Design the housing in which the front caster of a marking robot swivels.

- It holds two 6002 bearings (15 x 32 x 9 mm) on an upright axis. The lower one's underside is 218 mm above ground.
- A loose spacer, 20 mm in outside diameter, sits on the stem between the inner rings and has to stay centred while the stem is pushed in.
- It bolts up against a 6 mm plate whose underside is 250 mm above ground, with four M6 screws from below on a 64 mm circle. The plate has a 42.4 mm hole.
- Above the plate it takes a snap-on dust cap for a 38 mm neck with a groove 36.8 mm in diameter and 3 mm wide.
- Worst load: 200 N sideways at the ground.
- Wet grass and hose water; 400 a year.

Side load decides the height. With bearings at the ends of a 46 mm body their centres are 37 mm apart. 200 N at the ground, 222.5 mm below the lower one, then puts 200 x 222.5 / 37 = 1.2 kN on the upper bearing and 1.4 kN on the lower. A 6002 carries about 2.8 kN at rest.

All faces but the screw holes are round, so I turn it from 6061 bar, one end after the other. Each seat is 31.98 mm, a light press for the outer ring, with a shoulder behind it. Between the seats the bore narrows to 21 mm, which keeps the 20 mm spacer near the axis.

The 78 mm flange is 10 mm thick and bears on the plate from below. The 42 mm body passes through and ends 1 mm above the plate. The neck and groove for the cap start there, so the whole head drops out downward.

CAD program (CadQuery, mm):

```python
"""Caster head, upright; z = 0 is its underside, 218 mm above ground."""

import cadquery as cq

POST_TOP = 250
B6002 = (15, 32, 9)
FORK_TOP = 212
COLLAR_H = 6
HEAD_D = 42
HEAD_H = 46
HEAD_FLANGE = 78
HEAD_FLANGE_T = 10
HEAD_PCD = 64
HEAD_NECK = (38, 7)
HEAD_GROOVE = (36.8, 3)
HEAD_SEAT = 31.98
HEAD_THROAT, HEAD_RELIEF = 21, (28, 1)  # the throat keeps the stem spacer on the axis
CLEAR = {3: 3.4, 4: 4.5, 5: 5.5, 6: 6.6, 8: 8.4}

HEAD_Z = FORK_TOP + COLLAR_H

r, rim, top, seat, wide = HEAD_D / 2, HEAD_FLANGE / 2, POST_TOP - HEAD_Z, HEAD_SEAT / 2, B6002[2]
neck, groove, shoulder = HEAD_NECK[0] / 2, HEAD_GROOVE[0] / 2, HEAD_H - HEAD_NECK[1]
throat, relief, deep = HEAD_THROAT / 2, HEAD_RELIEF[0] / 2, wide + HEAD_RELIEF[1]

profile = [
    (seat + 0.5, 0), (r - 0.5, 0), (r, 0.5), (r, top - HEAD_FLANGE_T),
    (rim, top - HEAD_FLANGE_T), (rim, top), (r, top), (r, shoulder - 0.5),
    (r - 0.5, shoulder), (groove, shoulder), (groove, shoulder + HEAD_GROOVE[1]), (neck, shoulder + HEAD_GROOVE[1]),
    (neck, HEAD_H - 1), (neck - 1, HEAD_H),
    (seat + 0.5, HEAD_H), (seat, HEAD_H - 0.5), (seat, HEAD_H - wide), (relief, HEAD_H - wide),
    (relief, HEAD_H - deep), (throat, HEAD_H - deep),
    (throat, deep), (relief, deep), (relief, wide), (seat, wide), (seat, 0.5),
]

result = (
    cq.Workplane("XZ")
    .polyline(profile)
    .close()
    .revolve(360, (0, 0, 0), (0, 1, 0))
    .copyWorkplane(cq.Workplane("XY"))
    .polarArray(HEAD_PCD / 2, 45, 360, 4)
    .circle(CLEAR[6] / 2)
    .cutBlind(HEAD_H)
)
```
